The drive motor of a robot vacuum turns at 3,900 rpm, and its first reduction, 18 to 1, happens between this part and a PA6 wheel with 18 straight teeth of module 0.5 and 20 degrees. Measured from the motor's face, the knurled 1.5 mm shaft ends at 8.6, a boss ends at 1.6, and the wheel's axis crosses at 9, lying 7 mm to the left of the shaft as seen from behind the motor; a motor turning clockwise from there must turn the wheel clockwise from above. Rated torque is 0.48 mN m and stall 2.4, the gearbox is greased, and the yearly need is 200,000.

Eighteen to one on 18 teeth means a single start, and the required sense of rotation makes it right-handed. The wheel's pitch radius is 4.5 mm, so the 7 mm centre distance leaves 2.5 for the worm: a 5 mm pitch diameter. The lead is π x 0.5 = 1.57 mm and the lead angle only 5.7 degrees, small enough to run with straight teeth.

I mould it in acetal, which slides well on PA6. The thread is 10 mm long. It starts 2.1 mm from the motor's face, clear of the boss, and ends at 12.1, so it covers the mesh at 9 on both sides.

The bore is blind, 1.45 mm wide and 6.5 deep. Its floor stops on the shaft's end, so pressing needs no gauge. Beyond it the worm is solid. The grooves are 0.1 mm wider than half the lead at the pitch line, and this backlash takes up moulding spread.

CAD program (CadQuery, mm):

```python
"""Worm."""

import math
import cadquery as cq

MODULE, PRESSURE, BACKLASH = 0.5, 20, 0.1
WORM_D, WORM_L, WORM_GAP = 5.0, 10.0, 2.1
TIGHT = 0.05
SPINDLE_D = 1.5
SPINDLE_L = 8.6


def lean(height, degrees):
    """How far a drafted wall moves over that height."""
    return height * math.tan(math.radians(degrees))


def make_worm():
    """One start, right-handed. The floor of its bore stops on the end of the motor's shaft. z = 0 is the end toward the motor, WORM_GAP from the motor's face, and +z points away from the motor."""
    lead, tip, root = math.pi * MODULE, WORM_D / 2 + MODULE, WORM_D / 2 - 1.2 * MODULE
    gap = [(r, lead / 4 + BACKLASH / 2 + lean(r - WORM_D / 2, PRESSURE)) for r in (root, tip + 0.1)]
    bore, deep = (SPINDLE_D - TIGHT) / 2, SPINDLE_L - WORM_GAP
    turns = math.ceil(WORM_L / lead) + 1
    path = cq.Wire.makeHelix(lead, turns * lead, WORM_D / 2)
    groove = (
        cq.Workplane("XZ")
        .polyline([(gap[0][0], -gap[0][1]), (gap[1][0], -gap[1][1]), gap[1], gap[0]])
        .close()
        .sweep(path, isFrenet=True)
        .translate((0, 0, -lead))
    )
    worm = (
        cq.Workplane("XZ")
        .polyline([(bore + 0.2, 0), (tip, 0), (tip, WORM_L), (0, WORM_L), (0, deep), (bore, deep), (bore, 0.3)])
        .close()
        .revolve(360, (0, 0), (0, 1))
        .rotate((0, 0, 0), (0, 0, 1), 45)
    )
    return worm.cut(groove)


result = make_worm()
```
